We need 200 lugs a year to hang the wheel beams of a wall-climbing robot on its frame so that each can be tilted by hand and then locked. With the pivot as datum, the lug turns on an 8 mm pin in a plain bush of 10 mm outside diameter and 10 mm length, and lies flat against a 6 mm frame plate whose 6.4 mm curved slot runs at 32 mm radius, centred 75° up from the outboard direction; the beam, 30 mm high and 8 mm thick, stands upright with its face 9 mm outboard and has 4.5 mm holes 9 mm above and below the pivot, their centres 5 mm from the plate's face that the lug lies against. A wheel pushes with up to 150 N away from the wall at 110 mm outboard of the pivot, and in a turn with 100 N outward at 44 mm below it.

The lug must pass 150 N × 110 mm + 100 N × 44 mm = 20.9 N m from beam to frame. The curved slot allows a locking bolt at 32 mm, where it has to hold 650 N by friction. At a friction of 0.15 that is 4.4 kN of clamping, which an M6 bolt gives at about 5 N m, so the lug has an M6 thread there in a boss of 7 mm radius.

It is milled from 6061-T6 and 10 mm thick: the length of the bush, and enough thread for the bolt. The 10 mm bore is reamed, with a lead-in on one side for pressing.

Two M4 threads enter the beam's face at 9 mm above and below the pivot, 9.5 mm deep. They pass the bore with 2 mm of metal between. The wheel tries to open the joint at its lower edge, which loads the lower screw with just over 800 N. The face runs from 15 mm below the pivot to near the bolt's boss, so the beam bears over its whole height.

The part in CadQuery (millimetres):

```python
"""Rocker lug."""

import math
import cadquery as cq

PIVOT_X = 126
BUSH_D = 10
LUG_T = 10
LUG_SCREW_Z = 9
QUADRANT_R = 32
QUADRANT_ANGLE = 75
BEAM_X = 135
BEAM_H = 30
LEAD_IN = 0.4
PITCH = {2: 0.4, 2.5: 0.45, 3: 0.5, 4: 0.7, 5: 0.8, 6: 1, 8: 1.25}
LUG_THREAD = 9.5
SIDES = (1, -1)


def polar(r, angle, centre=(0, 0)):
    return centre[0] + r * math.cos(math.radians(angle)), centre[1] + r * math.sin(math.radians(angle))


def prism(corners, height):
    """A plate through corners (u, v) or (u, v, radius)."""
    body = cq.Workplane("XY").polyline([corner[:2] for corner in corners]).close().extrude(height)
    for u, v, *radius in corners:
        if radius:
            body = body.edges(cq.selectors.NearestToPointSelector((u, v, height / 2))).fillet(radius[0])
    return body


def core_depth(d, depth):
    return depth + 3 * PITCH[d]


def tap(body, plane, points, d, depth):
    """Blind threads, and the core holes under them."""
    body = body.copyWorkplane(plane).pushPoints(points).circle(d / 2).cutBlind(-depth)
    return body.copyWorkplane(plane).pushPoints(points).circle((d - PITCH[d]) / 2).cutBlind(-core_depth(d, depth))


CAMBER_BOLT = polar(QUADRANT_R, QUADRANT_ANGLE)  # from the rocker's pivot


def rocker_lug_blank():
    """About the pivot: x outward, y up."""
    face, half = BEAM_X - PIVOT_X, BEAM_H / 2
    lug = prism([(face, -half), (face, half + 4, 8), polar(7, QUADRANT_ANGLE - 90, CAMBER_BOLT), polar(7, QUADRANT_ANGLE + 90, CAMBER_BOLT), (-7, half - 1, 6), (-9, 0, 9), (-6, -half, 3)], LUG_T)
    return lug.union(cq.Workplane("XY").center(*CAMBER_BOLT).circle(7).extrude(LUG_T))


top = cq.Workplane("XY", origin=(0, 0, LUG_T))
beam_face = cq.Workplane("YZ", origin=(BEAM_X - PIVOT_X, 0, LUG_T / 2))

lug = (
    rocker_lug_blank()
    .copyWorkplane(top)
    .pushPoints([(0, 0)])
    .cskHole(BUSH_D, BUSH_D + 2 * LEAD_IN, 90)
    .copyWorkplane(top)
    .pushPoints([CAMBER_BOLT])
    .hole(6)
)
lug = tap(lug, beam_face, [(s * LUG_SCREW_Z, 0) for s in SIDES], 4, LUG_THREAD)

result = lug
```
